Dusty air enters the removable bin of a robot vacuum cleaner through a port that must seal by itself each time the bin is slid in, about 1,000 times in its life. Bin and suction throat have matching openings, 76 x 14 mm with 2 mm corners, and flat faces that meet squarely; the throat's face is 2.4 to 3 mm wide round its opening, and the bin's is at least 4.5 mm wide. Between the faces 2.9 mm remain when the bin is latched, up to 3.2 mm with the latch's play and 2.4 mm when a hand pushes it fully home; suction is at most 2 kPa, and 100,000 are needed a year.

The gap changes by 0.8 mm, so the seal has to be thick and soft. I cut it from self-adhesive foam, 4 mm thick. It is squeezed by 20 percent at the widest gap, 27 percent when latched and 40 percent when pushed home. It therefore always touches and is never crushed flat.

The faces meet squarely and don't rub, so plain foam should last; 1,000 closings are to be tested.

The opening is exactly 76 x 14 mm, level with both ports, so no edge catches hair. The frame round it is 3.5 mm wide. That is more than the throat's face, so the seal still covers it when the bin sits slightly to one side, and it fits on the bin's face, where it is stuck. The outer corners have a 3 mm radius.

The part in CadQuery (millimetres):

```python
"""Inlet gasket."""

import cadquery as cq

INLET_X, INLET_Z = 38, (22, 36)
PORT_GASKET = 4
GASKET_WEB = 3.5
INLET = (2 * INLET_X, INLET_Z[1] - INLET_Z[0])

port = (
    cq.Workplane("XY")
    .rect(*INLET)
    .extrude(PORT_GASKET)
    .edges("|Z")
    .fillet(2)
)

gasket = (
    cq.Workplane("XY")
    .rect(INLET[0] + 2 * GASKET_WEB, INLET[1] + 2 * GASKET_WEB)
    .extrude(PORT_GASKET)
    .edges("|Z")
    .fillet(3)
    .cut(port)
)

result = gasket
```
